- Links a hand lever to the two jaws of a wedge grip, so that both open and shut together.
- Heights are from the grip's rear face, jaws shut. It slides 15 mm back in a 16 mm bore that ends at 54 mm. At full stroke it rests on the stem, whose end is at 16 mm.
- The jaws have facing grooves from 74 to 78.1 mm, 13.5 mm deep from the axis. Their lips below stand 4.2 mm off the axis. Drawn back, each jaw moves 4 mm outwards.
- The lever has a 9.9 mm ball at 42 mm on a 6 mm neck. It tilts ±22° and shifts 1.5 mm sideways.
- A 13.4 mm spring pushes the pusher's foot towards the jaws.
- A rough hand can bring 500 N to the lever's end, 100 mm from its pivot. The ball is 20 mm from the pivot.
- It is fitted through the grip's 26 mm mouth.
- 300 a year.

The jaws move apart as they come back, so they can't be fixed to the pusher. They hook over a flat round head instead and slide outwards on it. The head is 25 mm across: it passes the 26 mm mouth, and still holds the jaws when they stand 4 mm further out. At 4 mm thick it has 0.1 mm of play in the grooves. The 8 mm neck below clears the jaws' lips.

The ball travels on an arc, so its seat is a 10 mm hole straight across the body, in which it can shift sideways. A slot 8 mm wide and 18 mm high lets the lever's neck tilt.

The lever turns the hand's 500 N into 500 × 100 / 20 = 2500 N at the ball. The neck and the section through the cross hole each keep about 50 mm², so this makes only 50 MPa. Wear matters more, hence 42CrMo4 with chrome plating.

The foot sits at 31 mm, which leaves exactly the 15 mm stroke. All of it is turned except hole and slot.

The part in CadQuery (millimetres):

```python
"""Pusher."""

import cadquery as cq
from math import radians, sin

LEVER_BALL = 10
STEM_IN = 16
JAW_HEEL = 70
HOOK = (JAW_HEEL + 4, JAW_HEEL + 8.1)
PIVOT_Z = 34.5
LEVER_ARM = 20
LEVER_TILT = 22
STROKE = 2 * LEVER_ARM * sin(radians(LEVER_TILT))
BALL_Z = PIVOT_Z + STROKE / 2
PUSHER_D = 16
PUSHER_FOOT = STEM_IN + STROKE
PUSHER_SLOT = (18, 8, 6.5)

r = PUSHER_D / 2 - 0.03
part = (
    cq.Workplane("XZ")
    .polyline([
        (0, PUSHER_FOOT), (r, PUSHER_FOOT), (r, JAW_HEEL - 1), (4, JAW_HEEL - 1),
        (4, HOOK[0] + 0.1), (12.5, HOOK[0] + 0.1), (12.5, HOOK[1]), (0, HOOK[1]),
    ])
    .close()
    .revolve(360, (0, 0, 0), (0, 1, 0))
)

side = cq.Workplane("YZ", origin=(PUSHER_D / 2, 0, BALL_Z))
length, width, depth = PUSHER_SLOT
part = part.cut(side.circle(LEVER_BALL / 2).extrude(-PUSHER_D))
part = part.cut(side.slot2D(length, width, 90).extrude(-depth))

result = part
```
